Needed: 80,000 pinions a year for the shaft of a size 130 motor in a toy gearbox. From the motor's front face, a boss takes up the first 1.6 mm, and the 2 mm shaft ends at 9 mm; from 4 mm on it is knurled, 2.1 mm over the crests and 1.9 mm at the roots. The mate is a PA6 crown gear of 32 teeth, module 0.5, to be driven at 3.2:1. Its teeth lie 5.7 to 6.5 mm from the motor's face, with their roots 3.4 mm and their tips 2.2 mm from the shaft's axis. Stall torque is about 0.001 N m, and speed reaches 9,600 rpm.

A ratio of 3.2 against 32 teeth means 10 teeth. With a 20° pressure angle a 10-tooth gear is undercut unless its profile is shifted by at least (17 - 10)/17 = 0.41 module, so I shift it by 0.45. The tips then reach 3.18 mm and clear the crown's roots by 0.2 mm.

Acetal slides well on PA6 and is stiff enough to hold on a knurl. The bore is 1.9 mm, so the crests bite 0.1 mm deep all round, with 1.05 mm of wall left under the teeth.

The crown's teeth are only 0.8 mm long. The pinion is 4.6 mm long for the sake of its grip on the shaft, and it gives the mesh more than 1 mm of spare tooth at each end when pressed on 3.6 mm from the motor's face. At stall a tooth carries 1/2.5 = 0.4 N.

CAD program (CadQuery, mm):

```python
"""Pinion. Its end towards the motor lies on z = 0, which is 3.6 mm from the motor's front face."""

import math
import cadquery as cq

PINION_BORE = 1.9
MODULE, PRESSURE_ANGLE, SHIFT, BACKLASH = 0.5, 20, 0.3, 0.05
PINION_ADDENDUM, DEDENDUM = 0.9, 1.3  # in modules
STAGES = [(10, 32), (12, 36), (18, 30), (12, 36)]
PINION_L = 4.6
PINION_SHIFT = 0.45


def polar(radius, degrees):
    return radius * math.cos(math.radians(degrees)), radius * math.sin(math.radians(degrees))


def gear_outline(teeth, shift):
    """Involute teeth, one centred on x."""
    angle, pitch_r = math.radians(PRESSURE_ANGLE), MODULE * teeth / 2
    base, tip, root = pitch_r * math.cos(angle), pitch_r + MODULE * (PINION_ADDENDUM + shift), pitch_r - MODULE * (DEDENDUM - min(shift, SHIFT))
    thickness = MODULE * (math.pi / 2 + 2 * shift * math.tan(angle)) - BACKLASH

    def half_tooth(r):
        roll = math.acos(min(1, base / r))
        return math.degrees(thickness / (2 * pitch_r) + math.tan(angle) - angle - math.tan(roll) + roll)

    radii = (root, (root + tip) / 2, tip)
    outline = cq.Workplane("XY").moveTo(*polar(root, -half_tooth(root)))
    for k in range(teeth):
        centre = k * 360 / teeth
        rise, fall = ([polar(r, centre + side * half_tooth(r)) for r in radii] for side in (-1, 1))
        outline = (
            outline.lineTo(*rise[0]) if k else outline
        ).threePointArc(rise[1], rise[2]).lineTo(*fall[2]).threePointArc(fall[1], fall[0])
    return outline.close()


def make_pinion():
    return (
        gear_outline(STAGES[0][0], PINION_SHIFT)
        .extrude(PINION_L)
        .faces(">Z")
        .workplane(origin=(0, 0, PINION_L))
        .hole(PINION_BORE)
    )


result = make_pinion()
```
